The saw's two wheel covers are folded sheet hoods. One part must close the outer end of either.

Take u up the slope from the cover's lower end, and w outward from the wheel plate's back. The hood's outside runs through u/w 756/26, 756/160, 156/160, 138/178, 0/40 and 0/0, with bends of 3 mm outside radius. The wheel plate is 10 mm thick, starts at u = 6, and ends 1.5 mm inside your part.

The cover hinges at 760/22. Your part carries:
- outside, a toggle latch at u = 154, w = 8 to 66
- inside, a 300 N gas spring's lug at 350/133.5, also fixed to the hood
- inside, a rest at u = 95 and the interlock tongue at u = 58

The interlock stops the blade drive after 6 mm of lift at the tongue. No gap may have opened by then. Coolant splashes inside; hands touch the edges. 800 a year.

A flat plate closes the hood's end and gives latch, lug, rest and tongue bracket a face to be welded to. It is laser-cut from 1.5 mm DC01 sheet, welded to the hood and painted with it.

- **Outline.** It follows the hood's outside, with 3 mm radii at the bends, so the weld runs along a flush edge.
- **Inner edge at w = 0.** The plate reaches past the full 10 mm thickness of the wheel plate. When the interlock trips, the edge at u = 6 has risen by 6 x 754 / 702 = 6.4 mm, so 3.6 mm still overlap. An edge that ended 5 mm further out would already show a gap.
- **No folds or holes.** Everything is welded on, so the blank has no hand, and one shape fits both covers.
- **Thin sheet.** The spring's lug is also held by the hood, so this plate doesn't take the 300 N alone.

The cut edges are broken by 0.3 mm for the operator's hands.

The part in FreeCAD (millimetres):

```python
"""Cover outer side."""

import FreeCAD as App
import Part
from FreeCAD import Vector

SHEET = 1.5
BOW_HIGH = 756
COVER_DEEP = 160
COVER_LINE = [(BOW_HIGH, COVER_DEEP), (156, COVER_DEEP), (138, 178), (0, 40), (0, 0)]

outline = [Vector(-SHEET / 2, y, z) for y, z in [(BOW_HIGH, 0), *COVER_LINE]]
piece = Part.Face(Part.makePolygon(outline + outline[:1])).extrude(Vector(SHEET, 0, 0))

corners = [Vector(0, y, z) for y, z in COVER_LINE[:-1]]
edges = [e for e in piece.Edges if any(e.CenterOfMass.distanceToPoint(c) < 0.01 for c in corners)]
result = piece.makeFillet(2 * SHEET, edges)
Part.show(result)
```
